Under a toy drone's frame we need a part that closes the electronics box and holds the plug-in battery pack.

Datum: craft centre, x forward, z from the floor. The frame's rim is 52×35 mm at z 28, with corners of 6 mm radius and screw pilots for 1.4×4 mm screws at (±17,±15.4). A power header, 2.5×5.1 mm, comes down at (14.7,3.5) to z 22.1; its pins end at z 18.6. A 3 mm lamp points forward through the front wall at z 24.8 and should also be seen from below.

The pack is 40×22.5 mm, centred at x -7, top at z 22. Its front snout, 7.2 mm wide at y 3.5, reaches x 17.1. The lid's snap loops stand out 0.85 mm more: one on the snout's front, to x 17.95, and two on each side of the pack, at x -20 and 6. Two sprung arms, 8 mm wide at x -4, rise beside it, 1.3 to 2.2 mm off its sides, and hook outward at z 23.2. It weighs about 14 g, is changed by hand, and must not reach the pins turned round. Quantity: 100,000 a year.

The part has to guide, key and hold the pack, and shut the box. PP, injection moulded, does all of it in one piece with walls of 0.75 to 0.85 mm.

A tub, 52 × 35 × 6 mm, meets the frame's rim. Niches in its sides take the four screw heads. A notch in the front wall lets the tub come up round the lamp, and a slot in the floor shows the lamp from below.

A collar runs down to z 16.5 round the pack's ends and its off-centre snout. A turned pack stops on it 2.1 mm short of the pins. The collar stands 1.1 mm off the pack; ribs close that to 0.25 mm and are ramped at the foot to lead the pack in. Its rear end overhangs the tub, so two gussets carry it.

Two slots in the floor take the pack's arms. Their outer edges are raised to z 23.1, 0.1 mm under the hooks.

CAD program (build123d, mm):

```python
"""Bay. Shuts the frame's box from below. Its collar takes the pack one way only, ramped ribs lead it in, and its arms hook through two slots."""

import math
from build123d import *

SLOPE = math.tan(math.radians(1))  # draft of the plastic pieces
DEEP_SLOPE = math.tan(math.radians(0.6))  # draft of the collar, its ribs and the gussets
CLEAR_D = 1.6
WELL_D = 3.1
WALL = 0.75
FRAME_Z = 28
BOX = (52, 35, 6)
HEADER = (2.5, 5.1)
LAMP = (3, 5.3)
LAMP_AT = (22.7, 24.8)
BAY_Z, BAY_SCREWS = 22, [(x, y) for x in (17, -17) for y in (15.4, -15.4)]
COLLAR_Z, COLLAR_GAP, COLLAR_OPEN, GUIDE_RAMP = 16.5, 1.1, 34, 2.5
VENT, VENTS = (5.5, 18, 1.5), range(-20, 10, 7)
LAMP_VENT, LAMP_VENT_X = (3.4, 20, 1.5), 22  # lets the lamp be seen from below
PACK = (40, 22.5, 10.4)
PACK_X = -7
PACK_PLAY = 0.25
PACK_WALL = 0.7
PACK_SOCKET, SNOUT_Y, SOCKET_PLAY = (3.2, 5.6, 4.5), 3.5, 0.1  # the socket's snout stands off centre: it keys the pack in the collar
SOCKET_ROOM = [size + 2 * SOCKET_PLAY for size in PACK_SOCKET[:2]]
SOCKET_X, SNOUT_X, SNOUT_W = (PACK[0] + SOCKET_ROOM[0]) / 2, PACK[0] / 2 + SOCKET_ROOM[0] + PACK_WALL, SOCKET_ROOM[1] + 2 * PACK_WALL
HEADER_AT = (PACK_X + SOCKET_X, SNOUT_Y)
LATCH_X = 3
LATCH_W = 8
LATCH_T = 0.9
LATCH_GAP = 1.3
LATCH_SEAT = 1.1


def rounded_outline(points, radii):
    """A closed outline through coplanar points, with a radius at each corner."""
    points, ends = [Vector(p) for p in points], []
    for before, p, after, r in zip(points[-1:] + points, points, points[1:] + points[:1], radii):
        a, b = (before - p).normalized(), (after - p).normalized()
        reach = r / math.tan(math.radians(a.get_angle(b)) / 2)
        ends.append((p + a * reach, -a, p + b * reach))
    edges = []
    for (start, way, end), following in zip(ends, ends[1:] + ends[:1]):
        edges += [Edge.make_tangent_arc(start, way, end)] if start != end else []
        edges.append(Edge.make_line(end, following[0]))
    return Wire(edges)


def under_plane(top):
    """Everything that lies under a plane."""
    plane = Plane((0, 0, top[0]), z_dir=(-top[1], -top[2], 1))
    return Solid.extrude(Face.make_rect(600, 600, plane), (0, 0, -80))


def turned(profile, at=(0, 0, 0)):
    """A solid of revolution about z from (radius, z) points."""
    return Pos(at) * Solid.revolve(Face(Wire.make_polygon([(r, 0, z) for r, z in profile])), 360, Axis.Z)


def taper(d, z0, z1, at=(0, 0), slope=SLOPE):
    """A drafted round that is d across at z0 and narrows toward z1."""
    return turned([(0, z0), (d / 2, z0), (d / 2 - slope * abs(z1 - z0), z1), (0, z1)], (*at, 0))


def block(length, width, r, z0, z1, at=(0, 0), slope=SLOPE):
    """A drafted block with round corners that has its size at z0 and narrows toward z1."""
    def outline(z, less):
        x, y = length / 2 - less, width / 2 - less
        return rounded_outline([(at[0] + i * x, at[1] + j * y, z) for i, j in ((1, 1), (-1, 1), (-1, -1), (1, -1))], [max(r - less, 0.1) if r else 0] * 4)
    return Solid.make_loft([outline(z0, 0), outline(z1, slope * abs(z1 - z0))], ruled=True)


def pair(shape):
    return [shape, shape.mirror(Plane.XZ)]


def quarters(x, y):
    return [(i * x, j * y) for i in (1, -1) for j in (1, -1)]


def round_pack(gap, r, z0, z1, slope):
    """Two blocks that stand off the fitted pack and its snout by gap."""
    return [block(PACK[0] + 2 * gap, PACK[1] + 2 * gap, r, z0, z1, (PACK_X, 0), slope), block(SNOUT_X + 2 * gap, SNOUT_W + 2 * gap, r, z0, z1, (PACK_X + SNOUT_X / 2, SNOUT_Y), slope)]


def on_wall(x, y, facing):
    """A place on the pack's outline, with x along the wall and y out of it."""
    return Pos(x, y) * Rot(0, 0, facing - 90)


def across(profile, width):
    """A profile in y and z, drawn out along x."""
    return Solid.extrude(Face(Wire.make_polygon([(-width / 2, y, z) for y, z in profile])), (width, 0, 0))


LATCHES = [on_wall(LATCH_X, side * PACK[1] / 2, side * 90) for side in (1, -1)]
GUIDES = [*(on_wall(i * (PACK[0] / 2 - 2), j * PACK[1] / 2, j * 90) for i, j in quarters(1, 1)), *(on_wall(i * PACK[0] / 2, j * (PACK[1] / 2 - 2), 90 - i * 90) for i, j in quarters(1, 1))]
COLLAR_OUT = COLLAR_GAP + WALL + 0.1


def lamp_notch():
    """Open above, so that the bay comes up round the lamp."""
    r, z = LAMP[0] / 2 + 0.15, LAMP_AT[1]
    with BuildPart(mode=Mode.PRIVATE) as notch:
        with BuildSketch(Plane.YZ.offset(BOX[0] / 2)):
            with BuildLine():
                Polyline((r, z), (r + 0.4, FRAME_Z), (-r - 0.4, FRAME_Z), (-r, z))
                ThreePointArc((-r, z), (0, z - r), (r, z))
            make_face()
        extrude(amount=-2 * WALL)
    return notch.part


def screw_niche(at, more=0.0):
    """The recess in the bay's side that takes a screw's head; with `more`, the wall round it."""
    width = WELL_D + 0.1 + 2 * more
    return block(width, 2 * width, width / 2 - 0.01, BAY_Z, FRAME_Z - WALL + more, (at[0], at[1] + math.copysign(width / 2, at[1])))


floor, in_plan = BAY_Z + WALL, Pos(PACK_X, 0)
with BuildPart() as bay:
    add(block(*BOX, FRAME_Z, BAY_Z))
    add([block(BOX[0] - 2 * WALL, BOX[1] - 2 * WALL, BOX[2] - WALL, FRAME_Z, floor), lamp_notch()], mode=Mode.SUBTRACT)
    add([screw_niche(at, WALL) & block(*BOX, FRAME_Z, BAY_Z) for at in BAY_SCREWS])
    add([screw_niche(at) for at in BAY_SCREWS] + [taper(CLEAR_D, BAY_Z, FRAME_Z, at, 0) for at in BAY_SCREWS], mode=Mode.SUBTRACT)
    with BuildPart():
        add(round_pack(COLLAR_OUT, 1.3, BAY_Z, COLLAR_Z, DEEP_SLOPE))
        add([*round_pack(COLLAR_GAP, 0.5, BAY_Z, COLLAR_Z, -DEEP_SLOPE), block(COLLAR_OPEN, BOX[1], 0, BAY_Z, COLLAR_Z, (PACK_X, 0), -SLOPE)], mode=Mode.SUBTRACT)
        ramp = [(PACK_PLAY, BAY_Z), (PACK_PLAY + 0.03, COLLAR_Z + GUIDE_RAMP), (COLLAR_GAP + 0.1, COLLAR_Z), (COLLAR_GAP + 0.4, COLLAR_Z), (COLLAR_GAP + 0.4, BAY_Z)]
        guide = across(ramp, 2) & block(WALL + 0.15, 4, 0, BAY_Z, COLLAR_Z, slope=DEEP_SLOPE)
        add([in_plan * at * guide for at in GUIDES])
    # two gussets carry the collar where it overhangs the tub
    back, y = PACK_X - PACK[0] / 2 - COLLAR_GAP, (PACK[1] + COLLAR_GAP + COLLAR_OUT) / 2
    gusset = block(-back - BOX[0] / 2 + WALL, COLLAR_OUT - COLLAR_GAP, 0, BAY_Z, FRAME_Z, ((back - BOX[0] / 2 + WALL) / 2, y), DEEP_SLOPE)
    add(pair(gusset & under_plane((BAY_Z - 2 * back, 2, 0))))
    seat = LATCH_GAP + LATCH_T + 0.1
    add([in_plan * at * block(LATCH_W + 2, 2, 0.5, floor, BAY_Z + LATCH_SEAT, (0, seat + 0.7)) for at in LATCHES])
    add([in_plan * at * block(LATCH_W + 4 * PACK_PLAY, seat, 0.3, BAY_Z, BAY_Z + LATCH_SEAT, (0, seat / 2), -SLOPE) for at in LATCHES], mode=Mode.SUBTRACT)
    add([*(block(*VENT, BAY_Z, floor, (x, 0)) for x in VENTS), block(*LAMP_VENT, BAY_Z, floor, (LAMP_VENT_X, 0))], mode=Mode.SUBTRACT)
    add(block(HEADER[0] + 0.2, HEADER[1] + 0.2, 0.2, BAY_Z, floor, HEADER_AT, -0.4), mode=Mode.SUBTRACT)

result = bay.part
```
